Bare, wet fingers must open and shut this lid, which covers the radio gear of a model sailboat. It locks into a ring on the deck with a bore of 110 mm. Heights are from the deck: the ring's top is at 3.6 mm, and a foam seal between 118 and 122 mm across must be pressed down to 3.9. Under the ring's edge are six tracks, evenly spaced, 115.2 mm across. Their roofs slope at 45 degrees, from 1.2 mm high at the bore's edge, and each takes a lug 12 degrees wide through a 25 degree turn. The seal pushes up with 21 N, and turning takes about 0.6 N m. Nothing may hang lower than 5 mm below the deck, since a servo arm sweeps there. A thin control line runs over the hatch and must not catch. Sixty a year.

Turning the lid takes 0.6 N m. A raised handle would catch the sheet that runs over the deck, so I sink two finger wells into the top, 33 mm from the centre. Each finger then pushes with 0.6 / 0.066 = 9 N. The wells are 15 mm across and 7.5 deep, with upright walls, because a dished wall would let a wet finger ride out. They end 2.7 mm below the deck, clear of the arm.

The disk is 124 mm across and 2.1 mm thick, so it covers the seal. A skirt 109.4 mm across centres it in the bore with 0.3 mm of play. Six lugs reach out 2.6 mm from the skirt, and a ramp over the first 5 degrees of each draws the lid down onto the foam.

It is printed in PLA, face down, which gives a smooth top. The lugs' 45 degree faces print without support.

The part in CadQuery (millimetres):

```python
"""Hatch lid."""

import cadquery as cq

WALL = 1.2
PLAY = 0.3
PLATE_T = 3.6
PLATE_BORE_R = 55
LID_R, LID_T, LID_Z = 62, 2.1, PLATE_T + PLAY
DIMPLE_R, DIMPLE_ANGLE, DIMPLE_D = 33, 37, 15
DIMPLE_H, DIMPLE_FLOOR = 7.5, 10
LUGS = range(0, 360, 60)
LUG_ANGLE = 12
LUG_REACH = 2.6
RAMP_ANGLE, RAMP_H = 5, 1  # lead-in of each lug

skirt, top, foot = PLATE_BORE_R - PLAY, LID_Z + LID_T, -2.4
lid = (
    cq.Workplane("XZ")
    .polyline([(0, top), (0, LID_Z), (skirt - 1.6, LID_Z), (skirt - 1.6, foot), (skirt, foot), (skirt, LID_Z), (LID_R, LID_Z), (LID_R, top - 0.6), (LID_R - 0.6, top)])
    .close()
    .revolve(360, (0, 0), (0, 1))
)

# lugs, each led in by a ramp
origin, up = cq.Vector(0, 0, 0), cq.Vector(0, 0, 1)
for angle in LUGS:
    sections = []
    for turn, drop in ((0, RAMP_H), (RAMP_ANGLE, 0)):
        section = cq.Wire.makePolygon(
            [
                cq.Vector(skirt - 0.5, 0, 1.95 - drop),
                cq.Vector(skirt - 0.5, 0, foot),
                cq.Vector(skirt + LUG_REACH, 0, foot),
                cq.Vector(skirt + LUG_REACH, 0, -1.15 - drop),
            ],
            close=True,
        )
        sections.append(section.rotate(origin, up, angle - LUG_ANGLE / 2 + turn))
    lid = lid.union(cq.Workplane(obj=cq.Solid.makeLoft(sections)))
    lug = cq.Solid.revolve(sections[1], [], LUG_ANGLE - RAMP_ANGLE, origin, up)
    lid = lid.union(cq.Workplane(obj=lug))

# two finger wells with upright walls
bevel = (DIMPLE_D - DIMPLE_FLOOR) / 2


def wells(wall):
    r, floor_r = DIMPLE_D / 2 + wall, DIMPLE_FLOOR / 2 + wall / 2
    well = (
        cq.Workplane("XZ")
        .polyline([(0, 0), (r, 0), (r, -(DIMPLE_H - bevel + wall / 2)), (floor_r, -DIMPLE_H - wall), (0, -DIMPLE_H - wall)])
        .close()
        .revolve(360, (0, 0), (0, 1))
        .val()
    )
    return (
        cq.Workplane("XY", origin=(0, 0, top))
        .polarArray(DIMPLE_R, DIMPLE_ANGLE, 360, 2)
        .eachpoint(lambda loc: well.moved(loc))
    )


lid = lid.union(wells(WALL)).cut(wells(0))

result = lid
```
